- A small shelf inside a drone's canopy. It carries the cipher unit above the flight controller.
- Datum: hub centre, +y to the nose.
- It is clamped between posts 5.5 mm across flats, with M3 threads, at (-31, -16), (31, -16), (-29, 18) and (29, 18).
- On top: a case 46 x 62 mm, under 100 g, held by two foam tape pads 32 x 18 mm at y = ±19.
- Underneath, with 5 mm to spare: the flight controller. Along each of its long sides are three plugs, within y = ±11, reaching out to x = ±23. A finger must get down to their latches with the shelf in place.
- Made 100 times a year. Every gram costs flight time.

With under 100 g to carry, weight and access settle this shelf. Phenolic laminate 2 mm thick weighs about 2.7 kg/m², against 4.1 for 1.5 mm aluminium. It is drilled and routed flat, with no tool of its own.

The outline is 70 x 56 mm. The length in y ends at the tape pads' outer edges, and the width leaves 2.4 mm outside the widest post holes. A bay 20 mm wide is cut 12 mm into each side, back to x = ±23, where the plugs below end. A finger can go down there and reach just under the edge to a latch. The bays leave 4.4 mm of laminate beside the rear posts' holes.

The 30 x 16 mm window in the middle lies between the two tape pads, where nothing needs support. The four 3.2 mm holes follow the posts, whose rear pair stands wider, so the shelf can't be turned end for end. Either face may be up, as left and right are alike.

The model, in OpenSCAD:

```openscad
// Deck.

$fn = 96;

eps = 0.01;

M3_CLEAR = 3.2;
POSTS = [[-31, -16], [-29, 18], [31, -16], [29, 18]];  // the rear pair stands wider, so the shelf can't be turned end for end
DECK = [70, 56];
DECK_T = 2;
DECK_WINDOW = [30, 16];
DECK_BAY = [24, 20];  // at each side, for a finger on the latches of the rotors' plugs

module rounded_rectangle(size, r) {
    offset(r = r)
        square([size[0] - 2 * r, size[1] - 2 * r], center = true);
}

module plan() {
    difference() {
        // round the corners where the bays meet the sides
        offset(r = 2) offset(delta = -2)
            difference() {
                rounded_rectangle(DECK, 6);
                for (x = [-DECK[0] / 2, DECK[0] / 2])
                    translate([x, 0]) rounded_rectangle(DECK_BAY, 6);
            }
        rounded_rectangle(DECK_WINDOW, 4);
        for (p = POSTS)
            translate(p) circle(d = M3_CLEAR);
    }
}

linear_extrude(height = DECK_T) plan();
```
